A terminal box, 79.5 x 89 mm at its foot, sits on the flat top of a large motor. The joint must keep coolant out of the openings through which leads pass (IP65).

Origin: centre of the box's foot; x across the motor, y toward its flange. The box's floor has round windows: 30 mm at (0, 13) for power leads, 14 mm at (0, -20) for signal leads, and 20 mm at (24, -4), where an earth screw reaches the housing's bare metal. Four M4 screws, with heads inside the box, are at (±22, 31) and (±22, -23).

The housing's flat ends at y = -36; behind that is another part, slightly lower. The joint closes to 0.8 mm. 5,000 a year, in warm, oily air.

The earth screw has to touch bare housing, so the gasket must let it through as well as the leads. I repeat the three windows at their full size and keep everything else solid.

NBR sheet, 1 mm thick, resists oil and closes to 0.8 mm, a fifth of its thickness. It measures 78 x 88 mm, so its edge stays at least 0.5 mm inside the box.

The narrowest sealing land to the outside is 5 mm, beside the earth window. The web between that window and the power leads' is 4.4 mm, but it only parts two dry spaces. The step at y = -36 does no harm: the signal window ends at -27, so 9 mm of gasket still lies on the housing's own flat.

The M4 holes are 4.5 mm and open into the dry box. A steel-rule die cuts it all in one stroke.

CAD program (FreeCAD, mm):

```python
"""Box gasket L."""

import FreeCAD as App
import Part
from FreeCAD import Vector

GASKET_FREE = 1  # flat gaskets as cut
CLEARANCE = {2.5: 2.9, 3: 3.4, 4: 4.5, 5: 5.5, 6: 6.6, 8: 9}


class Large:
    """Smooth extruded housing with a terminal box."""
    lead_hole, feedback_hole, earth = (30, 236), (14, 269), (26.5, 253)
    earth_window = 20  # in the floor of the box, so that the earth screw goes into the housing itself
    # terminal box and sockets
    box_w, box_z = 80, (204, 294)
    box_screws = (22, 218, 272)


L = Large()


def box_screw_places():
    x, *rows = L.box_screws
    return [(side * x, z) for side in (-1, 1) for z in rows]


L.box_l = L.box_z[1] - L.box_z[0]
L.box_mid = sum(L.box_z) / 2


def in_box(x, z):
    """A place on the housing, in the frame of the box's floor."""
    return x, L.box_mid - z


def box_windows():
    return [(d, [in_box(x, z)]) for x, d, z in ((0, *L.lead_hole), (0, *L.feedback_hole), (L.earth[0] - 2.5, L.earth_window, L.earth[1]))]


def rectangle(width, height, radius, thickness):
    """A centred plate with rounded corners."""
    plate = Part.makeBox(width, height, thickness, Vector(-width / 2, -height / 2, 0))
    corners = [e for e in plate.Edges if e.BoundBox.ZLength > thickness / 2]
    return plate.makeFillet(radius, corners)


def flat(plate, thickness, *holes):
    """A flat piece of that outline, with holes (diameter, places)."""
    return plate.cut([Part.makeCylinder(d / 2, thickness + 2, Vector(x, y, -1))
                      for d, places in holes for x, y in places])


result = flat(rectangle(L.box_w - 2, L.box_l - 2, 1.5, GASKET_FREE), GASKET_FREE,
              (CLEARANCE[4], [in_box(x, z) for x, z in box_screw_places()]), *box_windows())
Part.show(result)
```
